- Covers a male hose coupling in transport and store, and is kept for the return journey.
- Taken off and put on by hand, without tools.
- **Thread to fit:** 1-20 UNEF, male, running 11 mm back from the coupling's end face.
- **Behind the thread:** a hexagon, whose face is 13.5 mm back from the end face. The cap must not jam on it.
- **In the end face:** a rubber gasket, 21.6 mm outside, standing 0.6 mm proud. The cap should press on it, to keep damp and dirt out, and stop on metal before crushing it.
- **Environment:** warehouses and vans, with knocks and damp air.

The cap has to stop on the coupling's end face, not on its hexagon. It reaches 12.5 mm back from that face and so ends 1 mm short of the hexagon. Its flat floor squeezes the gasket by the 0.6 mm it stands proud, and then lands on steel.

Turned free-cutting steel, zinc plated, survives knocks that would strip a thin plastic thread. The thread is 10 mm long. Beyond it, a 25.8 mm relief lets the threading tool run out and leaves the floor flat.

The outside is 28.5 mm, with a rolled diamond knurl for the fingers. Over the relief the wall is only 1.35 mm thick and would give under the knurling rolls, so the bar is knurled while still solid, then bored and threaded. The floor is 2.5 mm thick, and a 0.8 mm chamfer breaks the knurl's outer edge.

The model, in FreeCAD:

```python
"""Dust cap, drawn in place with its mouth down: the coupling's end face is at z = 19.5, the hexagon's face at z = 6."""

import FreeCAD as App
import Part
from FreeCAD import Vector

THREAD_D = 25.4
BREAK = 0.3
UNDERCUT_W = 2.5
RECESS_D = 25.8
MALE_TIP = 19.5
CAP_D = 28.5
CAP_Z = 7
CAP_TOP = 22
KNURL_EDGE = 0.8

lead = (RECESS_D - THREAD_D) / 2
undercut_z = MALE_TIP - UNDERCUT_W
mouth = Part.makeCone(RECESS_D / 2, THREAD_D / 2, lead, Vector(0, 0, CAP_Z))
bore = Part.makeCylinder(THREAD_D / 2, undercut_z - CAP_Z - lead, Vector(0, 0, CAP_Z + lead))
undercut = Part.makeCylinder(RECESS_D / 2, UNDERCUT_W, Vector(0, 0, undercut_z))
inside = bore.multiFuse([mouth, undercut])

# the outside's diamond knurl is rolled on the lathe and drawn plain
part = Part.makeCylinder(CAP_D / 2, CAP_TOP - CAP_Z, Vector(0, 0, CAP_Z))
part = part.makeChamfer(KNURL_EDGE, [e for e in part.Edges if abs(e.CenterOfMass.z - CAP_TOP) < 1e-4])
part = part.makeChamfer(BREAK, [e for e in part.Edges if abs(e.CenterOfMass.z - CAP_Z) < 1e-4])
part = part.cut(inside)

result = part
Part.show(result)
```
